Design the left half of the shell round a helicopter's engine, fuel tank and exhaust, 40 a year. Axes: x forward from the mast, y left, z up from the ground.

- It meets the right half at y = 0 and reaches from x = −688 to the nose shell, whose rear edge is at x = 76. The nose slips on over it.
- The tank fills y = 84 to 172, z = 270 to 512, 94 mm to each side of x = −28. Its filler leaves at (−28, 138, 502), tilted 45 degrees, through a 34 mm grommet.
- A lagged silencer of 48 mm runs aft at y = 72, z = 390.
- The engine's fan draws from above at x = −195; its cylinder air leaves sideways near x = −180, z = 320.
- Screws in 7 mm grommets: below at (−105, 115), (50, 100) and (−672, 25); on the spine at y = 11, x = −101, −290 and −500.
- The nose's own mounts pass this half's front edge at x = 88: 10 mm posts through the flank at z = 408 and 300, and a stay 14 mm wide through the shoulder at y = 120.5.
- The underside stays open for frame, landing gear and payload: from a half-round end at x = −345, and from x = −263 forward 82 mm to each side of the centre.

It must not feed a fire, and the tail part gets hot.

Heat and fuel vapour call for a flame-retardant sheet, so the half is formed from polycarbonate with a 1.5 mm skin. But petrol makes stressed polycarbonate craze and crack, and what is spilt at the filler runs over the scoop. The bare skin doesn't stand that, so after routing, both faces and every edge get a petrol-proof two-pack polyurethane paint made for polycarbonate. A coat of 0.05 mm adds about 35 g, and leaves 0.06 mm of the 0.16 mm gap between the halves. A scratch lays the sheet bare again, so spills must still be wiped off at once, and scratches touched up. At 40 a year a forming plug pays where an injection mould would not. The skin leans in slightly at the centre seam so that it leaves the plug, and all openings are routed afterwards.

Twelve upright slots along the cone let the silencer's heat out. A window in the flank passes the cylinder's air, and half an oval above feeds the fan. The filler sits in a scoop, with four narrow slots near it through which the fuel level shows. Round the mast the skin flares up and is cut off at z = 570.

The front edge steps in by 2 mm and runs on to x = 90, under the nose, with 0.5 mm of play. The rearmost lower hole is a slot with 1.5 mm of travel each way. Over 567 mm, polycarbonate grows that much in about 40 °C. The paint leaves 1.45 mm of this travel, and 0.45 mm of the play under the nose.

CAD program (CadQuery, mm):

```python
"""Left body."""

import math
import cadquery as cq

X, Y = cq.Vector(1, 0, 0), cq.Vector(0, 1, 0)
SKIN = 1.5  # the bare sheet; petrol-proof paint adds 0.05 to each face and edge
HULL = [
    (-790, (12, 444), (31, 423), (77, 419), (101, 405), (101, 373), (77, 355), (33, 350)),
    (-695, (12, 444), (31, 423), (77, 419), (101, 405), (101, 373), (77, 355), (33, 350)),
    (-600, (16, 449), (36, 431), (82, 426), (104, 410), (104, 374), (80, 352), (34, 347)),
    (-500, (20, 461), (47, 442), (86, 435), (108, 410), (109, 370), (84, 336), (35, 331)),
    (-400, (26, 479), (59, 458), (91, 437), (111, 405), (114, 360), (89, 304), (35, 294)),
    (-305, (35, 504), (76, 484), (100, 444), (115, 398), (122, 348), (100, 268), (41, 258)),
    (-235, (39, 528), (89, 505), (115, 457), (123, 397), (131, 342), (115, 253), (46, 243)),
    (-172, (43, 541), (106, 519), (144, 475), (155, 406), (161, 332), (144, 251), (52, 241)),
    (-110, (46, 547), (126, 528), (184, 490), (191, 416), (191, 318), (179, 254), (61, 244)),
    (-15, (45, 549), (127, 529), (187, 494), (188, 417), (188, 319), (182, 256), (61, 246)),
    (80, (45, 545), (115, 525), (180, 486), (184, 407), (184, 319), (177, 256), (60, 246)),
    (165, (42, 536), (96, 518), (151, 459), (174, 395), (176, 308), (164, 254), (59, 244)),
    (235, (40, 522), (87, 508), (115, 446), (129, 377), (137, 298), (129, 249), (55, 239)),
    (320, (38, 497), (83, 483), (114, 423), (132, 358), (143, 291), (133, 247), (55, 237)),
    (410, (37, 457), (79, 444), (110, 395), (131, 342), (145, 287), (134, 247), (56, 237)),
    (490, (34, 405), (71, 392), (103, 356), (127, 321), (141, 283), (128, 248), (53, 238)),
    (555, (29, 354), (62, 345), (90, 323), (114, 302), (126, 278), (113, 251), (46, 241)),
    (597, (18, 308), (36, 303), (56, 296), (72, 287), (78, 275), (69, 260), (30, 250)),
]
SHELL_DRAFT = 0.05  # the halves lean in from the centre seam, so that they leave their plugs
CONE_END, SEAM_X, CENTRE_GAP = -688, 76, 0.16
COLLAR_X, COLLAR_RISE, COLLAR_SPREAD, COLLAR_RIM = -9, 72, (58, 50), 570  # the flare round the mast
CONE_SLOTS = [(-309 - 30.5 * k, bottom, top) for k, (bottom, top) in enumerate([(348, 432), (351, 430), (355, 428), (359, 427), (362, 426), (364, 425), (365, 425), (366, 424), (366, 424), (367, 422), (367, 420), (367, 418)])]
CONE_SLOT_W = 7
SIGHT_SLOTS, SIGHT_SLOT_W = [(-93, 305 + 44 * k, 339 + 44 * k) for k in range(4)], 5
FLANK_WINDOW, FLANK_WINDOW_R = [(-138, 280), (-163, 357), (-226, 357), (-174, 280)], 6.5
FAN_HOLE_X, FAN_HOLE = -192, (156, 108)
BELLY_X, BELLY_W = (-345, 505), 164  # the open underside
FILLER_X, FILLER_SEAT, FILLER_TILT, FILLER_HOLE = -28, (138, 502), 45, 34
SCOOP_W, SCOOP_SILL, SCOOP_R = 44, 12, 5
GROMMET_HOLE = 7
COWL_SCREWS = [(88, 408), (88, 300)]  # x, z
BELLY_SCREWS = [(-105, 115), (50, 100)]
CONE_SCREW = (-672, 25)
SHOULDER_SCREW = (88, 120.5)
LAP_X, LAP_PLAY = (SEAM_X - 4, SEAM_X, SEAM_X + 14), 0.5  # the body's front edge steps in and lies under the nose: start and end of the step, end of the lap
SPINE_SCREWS_X = (-101, -290, -500)
SPINE_SCREW_Y = 11
CONE_SLIDE = 3

FILLER = cq.Plane(
    origin=(FILLER_X, *FILLER_SEAT),
    xDir=(1, 0, 0),
    normal=(0, math.cos(math.radians(FILLER_TILT)), math.sin(math.radians(FILLER_TILT))),
)
HULL_NET = [
    [(x, -y, z) for y, z in half[1::-1]] + [(x, y, z) for y, z in half] + [(x, -y, z) for y, z in half[:-3:-1]]
    for x, *half in HULL
]


def blend(points, t):
    """The cubic B-spline over these control points, at t."""
    i = min(int(t), len(points) - 3)
    u = t - i
    weights = ((1 - u) ** 3, 3 * u**3 - 6 * u * u + 4, 3 * (u + u * u - u**3) + 1, u**3)
    return tuple(sum(w * p[k] for w, p in zip(weights, points[i - 1 : i + 3])) / 6 for k in range(3))


def hull_point(along, around):
    """A point of the left skin. along counts rows; around runs from 0 on the spine to 7 on the keel."""
    i = min(int(along), len(HULL_NET) - 3)
    x, y, z = blend([blend(row, around + 1.5) for row in HULL_NET[i - 1 : i + 3]], along - i + 1)
    reach = math.hypot((x - COLLAR_X) / COLLAR_SPREAD[0], y / COLLAR_SPREAD[1])
    draft = SHELL_DRAFT * y * math.exp(-((y / 70) ** 2)) * math.cos(math.pi * around / 7)
    return cq.Vector(x, y, z - draft + COLLAR_RISE * math.exp(-reach * reach) * (around < 3))


def hull_section(along, inset):
    """The left half of a section, inset from the skin; an inset one closes a little past the centre plane."""
    steps = [k / 8 for k in range(20)] + [2.5 + k / 4 for k in range(19)]
    points = [hull_point(along, v) for v in steps]
    if inset:
        normals = [
            (hull_point(along + 0.01, v) - p).cross(hull_point(along, v + 0.01) - hull_point(along, v - 0.01)).normalized()
            for v, p in zip(steps, points)
        ]
        points = [p - cq.Vector(0, n.y, n.z) * (inset / (1 - n.x * n.x)) for p, n in zip(points, normals)]
    top, keel = points[0], points[-1]
    back = [keel, keel - Y * inset, top - Y * inset, top] if inset else [keel, top]
    return cq.Wire.assembleEdges(
        [cq.Edge.makeSpline(points, parameters=steps), *(cq.Edge.makeLine(a, b) for a, b in zip(back, back[1:]))]
    )


def hull(first, last, inset=0):
    """The solid left half between two rows."""
    count = round((last - first) * 5)
    return cq.Solid.makeLoft([hull_section(first + (last - first) * k / count, inset) for k in range(count + 1)])


def scoop(grown=0):
    """The recess in the shoulder that the filler cap sits in."""
    sill = cq.Plane(
        origin=FILLER.toWorldCoords((0, 24, 0)),
        xDir=(1, 0, 0),
        normal=(0, math.sin(math.radians(SCOOP_SILL)), math.cos(math.radians(SCOOP_SILL))),
    )
    above_sill = cq.Workplane(sill).workplane(offset=-grown).rect(400, 400).extrude(400)
    return (
        cq.Workplane(FILLER)
        .workplane(offset=-grown)
        .rect(SCOOP_W + grown, 200)
        .workplane(offset=60 + grown)
        .rect(SCOOP_W + 84 + 2.5 * grown, 200)
        .loft(combine=True)
        .intersect(above_sill)
        .edges()
        .fillet(SCOOP_R + grown)
    )


def along_at(x):
    """The place in the lines plan of the section at x."""
    first, last = 1, len(HULL)
    for _ in range(40):
        middle = (first + last) / 2
        first, last = (middle, last) if hull_point(middle, 3).x < x else (first, middle)
    return first


def body_plug(inset=0):
    """Centre body and tail cone as one solid half, longer than the finished piece."""
    step = SKIN + LAP_PLAY
    lap = [hull_section(along_at(x), inset + deeper) for x, deeper in zip((*LAP_X, LAP_X[2] + 12), (0, step, step, step))]
    return (
        cq.Workplane(obj=hull(1, along_at(LAP_X[0]), inset))
        .cut(scoop(inset))
        .union(cq.Workplane(obj=cq.Solid.makeLoft(lap, True)))
    )


# Openings are routed from the side (x, z), from above and from below (x, y)
def from_side():
    return cq.Workplane("XZ", origin=(0, 40, 0))


def from_above():
    return cq.Workplane("XY", origin=(0, 0, 380))


def from_below():
    return cq.Workplane("XY", origin=(0, 0, 365))


def upright_slots(slots, width, corner):
    outlines = from_side()
    for x, bottom, top in slots:
        outlines = outlines.moveTo(x, (bottom + top) / 2).rect(width, top - bottom)
    return outlines.extrude(-200).edges("|Y").fillet(corner)


flank_window = from_side().polyline(FLANK_WINDOW).close().extrude(-200).edges("|Y").fillet(FLANK_WINDOW_R)

# notches in the lap, for the nose's mounts
cowl_notches = from_side().pushPoints(COWL_SCREWS).rect(18, 18).extrude(-200).edges("|Y").fillet(5)
shoulder_notch = from_above().moveTo(*SHOULDER_SCREW).rect(18, 30).extrude(200).edges("|Z").fillet(5)

top_holes = (
    from_above()
    .moveTo(FAN_HOLE_X, 0)
    .ellipse(FAN_HOLE[0] / 2, FAN_HOLE[1] / 2)
    .pushPoints([(x, SPINE_SCREW_Y) for x in SPINE_SCREWS_X])
    .circle(GROMMET_HOLE / 2)
    .extrude(200)
)

belly_holes = (
    from_below()
    .moveTo(sum(BELLY_X) / 2, 0)
    .slot2D(BELLY_X[1] - BELLY_X[0], BELLY_W)
    .pushPoints(BELLY_SCREWS)
    .circle(GROMMET_HOLE / 2)
    .moveTo(*CONE_SCREW)
    .slot2D(CONE_SLIDE + GROMMET_HOLE, GROMMET_HOLE)
    .extrude(-200)
)

filler_hole = cq.Workplane(FILLER).circle(FILLER_HOLE / 2).extrude(6, both=True)

# A left shell half: the skin between the cone's end and the lap's end, less its openings
extent = (
    cq.Workplane("XY")
    .box(LAP_X[2] - CONE_END, 220, COLLAR_RIM - 200, centered=False)
    .translate((CONE_END, CENTRE_GAP / 2, 200))
)

result = (
    body_plug()
    .intersect(extent)
    .cut(body_plug(SKIN))
    .cut(upright_slots(CONE_SLOTS, CONE_SLOT_W, 3))
    .cut(upright_slots(SIGHT_SLOTS, SIGHT_SLOT_W, 2.2))
    .cut(flank_window)
    .cut(cowl_notches)
    .cut(top_holes)
    .cut(shoulder_notch)
    .cut(belly_holes)
    .cut(filler_hole)
)
```
